The flange closes the front of a 750 W servo motor, holds its front bearing and bolts it to the machine. Measure z rearward from the mounting face, x and y from the shaft's axis.

- Machine: 80 mm square, 70 h7 pilot 3 high, M6 on a 90 circle at 45 degrees, heads seated at z 8.
- Lip seal 26 x 4 from z -2.9. Bearing 42 x 12 from z 2.5, bonded, with a 1.5 mm snap ring behind it. A 22.7 mm shaft ring turns just in front of it.
- Stator body: face at z 8.5 with a 72 mm O-ring; cup 69 across, 5.05 deep, over the hot coil ends; then a 48 bore. Its 3 mm peg, 2.5 long, stands at (-21.5, 35).
- Four M4 tie screws reach z 2.4 at (-35.4, 21.5) and every quarter turn.
- The rotor starts at z 18.5.

Loads: 510 N radial, 260 N axial, 8.5 N m. Up to 65 W passes through. We need 50,000 a year.

The part must carry a bearing and conduct heat, and at 50,000 a year it pays for a die. I cast it in A380 and turn pilot, seal bore, bearing seat and register from both sides.

The register is a 68.92 mm ring that fills the stator's cup and stops 0.05 mm short of its floor, so a film of paste carries the coils' heat into the metal. A 47.4 mm boss runs on inside the stator's bore to z 17.5, 1 mm short of the rotor. It leaves 2.7 mm of wall round the bearing, whose seat is 42.02 mm to leave room for the bond.

Solid metal between boss and pilot would be thick and slow to cast. Four pockets, 13.5 mm deep from the pilot's face, leave a 3 mm floor behind them. The four ribs between them are 9.5 mm wide and cored from behind.

The M4 threads run through the full 8.5 mm, of which the screws use 6.1 mm.

The model, in CadQuery:

```python
"""Flange."""

import math
import cadquery as cq

PILOT_H, FLANGE_T = 3, 8
BODY_Z, BODY_L = 8.5, 73
FRAME, FRAME_R, FRAME_EDGE = 80, 6.2, 0.4  # 108 across corners
BODY_HALF, NOTCH_DEPTH, LUG_R, NOTCH_R = 39.9, 13.5, 4, 6  # the notch clears an M6 socket head
BODY_DRAFT = 0.5
CAST_DRAFT = 1.5
CORE_DRAFT = 3
STOCK = 0.4  # on cast and moulded faces that are machined
PILOT_D, BOLT_CIRCLE, BOLT_HOLE = 70, 90, 6.6
POCKET_IN, POCKET_OUT, POCKET_FLOOR, RIB_W = 25, 32.5, 10.5, 9.5
HEAT_RING_D = 69
HEAT_RING_L = 5
HEAT_RING_PLAY = 0.08
HEAT_RING_END = BODY_Z + HEAT_RING_L
CLOCK_AT, CLOCK_D, CLOCK_L, CLOCK_PLAY = (-21.5, 35), 3, 2.5, 0.3  # a peg on the body clocks it to the flange
FRONT_BOSS_D, FRONT_BOSS_END, RELIEF_R, RELIEF_Z = 47.4, 17.5, 17.5, 1.8
FRONT_BEARING, FRONT_BEARING_Z = (20, 42, 12, 27), 2.5  # 6004, sealed: bore, outside, width, inner ring
BOND_PLAY = 0.02
SEAL_D, SEAL_W, SEAL_Z = 26, 4, -2.9  # lip seal 20 x 26 x 4
BORE_RING = (43.2, 38.6, 1.5)  # snap ring SB 42: groove, inside, thickness
RING_PLAY = 0.05
RELIEF_W, RELIEF_DEPTH = 1, 0.2  # at the pilot's root
TIE_AT = (-35.4, 21.5)
TIE_D = 4


def tan(degrees):
    return math.tan(math.radians(degrees))


def polar(r, degrees):
    return r * math.cos(math.radians(degrees)), r * math.sin(math.radians(degrees))


def pinwheel(x, y):
    return [(x, y), (-y, x), (-x, -y), (y, -x)]


def level(z):
    return cq.Workplane("XY", origin=(0, 0, z))


def downward(z):
    """A workplane that faces -z; its y is reversed."""
    return cq.Workplane(cq.Plane(origin=(0, 0, z), xDir=(1, 0, 0), normal=(0, 0, -1)))


def turned(points):
    """A closed outline of (radius, z) revolved about z."""
    return cq.Workplane("XZ").polyline(points).close().revolve(360, (0, 0, 0), (0, 1, 0))


def housing_outline(half):
    """The square with notched corners on which the stator body seats."""
    less = BODY_HALF - half
    wall = half - NOTCH_DEPTH
    return (
        cq.Sketch()
        .rect(2 * half, 2 * wall)
        .rect(2 * wall, 2 * half)
        .clean()
        .vertices("not (<X or >X or <Y or >Y)")
        .fillet(NOTCH_R + less)
        .reset()
        .vertices("<X or >X or <Y or >Y")
        .fillet(LUG_R - less)
        .reset()
    )


BODY_FRONT_HALF = BODY_HALF - BODY_L * tan(BODY_DRAFT)
TIES = pinwheel(*TIE_AT)
BOLTS = pinwheel(*polar(BOLT_CIRCLE / 2, 45))

PILOT_R = PILOT_D / 2 - 0.01
FLANGE_PILOT = [(PILOT_R - 0.4, -PILOT_H), (PILOT_R, -PILOT_H + 0.4), (PILOT_R, -RELIEF_W), (PILOT_R - RELIEF_DEPTH, -RELIEF_W / 2), (PILOT_R - RELIEF_DEPTH, 0)]
FLANGE_SEAL_BORE = [(SEAL_D / 2 + 0.3, -PILOT_H), (SEAL_D / 2, -PILOT_H + 0.3), (SEAL_D / 2, SEAL_Z + SEAL_W), (SEAL_D / 2 - 0.7, SEAL_Z + SEAL_W), (SEAL_D / 2 - 0.7, FRONT_BEARING_Z)]
HEAT_RING_R = (HEAT_RING_D - HEAT_RING_PLAY) / 2
FRONT_SEAT_R = (FRONT_BEARING[1] + BOND_PLAY) / 2
FLANGE_BOSS = [(FRONT_BOSS_D / 2 - 0.4, FRONT_BOSS_END), (FRONT_BOSS_D / 2, FRONT_BOSS_END - 0.4), (FRONT_BOSS_D / 2, HEAT_RING_END),
               (HEAT_RING_R - 0.5, HEAT_RING_END), (HEAT_RING_R, HEAT_RING_END - 0.8), (HEAT_RING_R, BODY_Z)]
FLANGE_BEARING_BORE = [(FRONT_SEAT_R + 0.4, FRONT_BOSS_END), (FRONT_SEAT_R, FRONT_BOSS_END - 0.4), (FRONT_SEAT_R, FRONT_BEARING_Z)]
BORE_GROOVE_Z = FRONT_BEARING_Z + FRONT_BEARING[2]

# Square plate, its front edge, and the seat of the stator body
plate = cq.Sketch().rect(FRAME, FRAME).vertices().fillet(FRAME_R).reset()
flange = (
    level(FRAME_EDGE)
    .placeSketch(plate)
    .extrude(FLANGE_T - FRAME_EDGE, taper=CAST_DRAFT)
    .union(downward(FRAME_EDGE).placeSketch(plate).extrude(FRAME_EDGE, taper=45))
    .union(level(FLANGE_T).placeSketch(housing_outline(BODY_FRONT_HALF)).extrude(BODY_Z - FLANGE_T, taper=CAST_DRAFT))
)

# Pilot, heat ring and bearing boss
flange = flange.union(turned([(0, -PILOT_H), *FLANGE_PILOT, *FLANGE_BOSS[::-1], (0, FRONT_BOSS_END)]))

# Bore for seal and bearing
relief = (
    turned([(0, RELIEF_Z), (RELIEF_R, RELIEF_Z), (RELIEF_R + 0.3, FRONT_BEARING_Z + STOCK), (0, FRONT_BEARING_Z + STOCK)])
    .faces("<Z")
    .edges()
    .fillet(0.8)
)
flange = (
    flange.cut(turned([(0, -PILOT_H), *FLANGE_SEAL_BORE, *FLANGE_BEARING_BORE[::-1], (0, FRONT_BOSS_END)]))
    .cut(relief)
    .cut(level(BORE_GROOVE_Z).circle(BORE_RING[0] / 2).extrude(BORE_RING[2] + RING_PLAY))
)

# Four pockets between the pilot's rim and the bearing boss
front = -PILOT_H - STOCK
pocket_outline = (
    cq.Sketch()
    .circle(POCKET_OUT)
    .circle(POCKET_IN, mode="s")
    .rect(FRAME, RIB_W, mode="s")
    .rect(RIB_W, FRAME, mode="s")
    .vertices()
    .fillet(1.6)
    .reset()
)
pockets = (
    level(front)
    .placeSketch(pocket_outline)
    .extrude(POCKET_FLOOR - front, taper=CORE_DRAFT)
    .faces(">Z")
    .edges()
    .fillet(0.6)
    .rotate((0, 0, 0), (0, 0, 1), 45)
)

# The ribs are cored from behind
ring_end = HEAT_RING_END + STOCK
hollow_outline = (
    cq.Sketch()
    .parray((POCKET_IN + POCKET_OUT) / 2 + 0.4, 0, 360, 4)
    .rect(6.5, 5)
    .reset()
    .vertices()
    .fillet(2)
    .reset()
)
hollows = (
    downward(ring_end)
    .placeSketch(hollow_outline)
    .extrude(ring_end, taper=CORE_DRAFT)
    .faces("<Z")
    .edges()
    .fillet(0.8)
    .rotate((0, 0, 0), (0, 0, 1), 45)
)

clock_hole = (
    downward(BODY_Z + STOCK)
    .pushPoints([(CLOCK_AT[0], -CLOCK_AT[1])])
    .circle((CLOCK_D + CLOCK_PLAY) / 2)
    .extrude(CLOCK_L + 2 * STOCK, taper=CORE_DRAFT)
)
flange = flange.cut(pockets).cut(hollows).cut(clock_hole)

# Bolt and tie holes, countersunk from the front
result = (
    flange.copyWorkplane(downward(0))
    .pushPoints([(x, -y) for x, y in BOLTS])
    .cskHole(BOLT_HOLE, BOLT_HOLE + 0.3, 90, depth=BODY_Z)
    .pushPoints([(x, -y) for x, y in TIES])
    .cskHole(TIE_D, TIE_D + 0.3, 90, depth=BODY_Z)
)
```
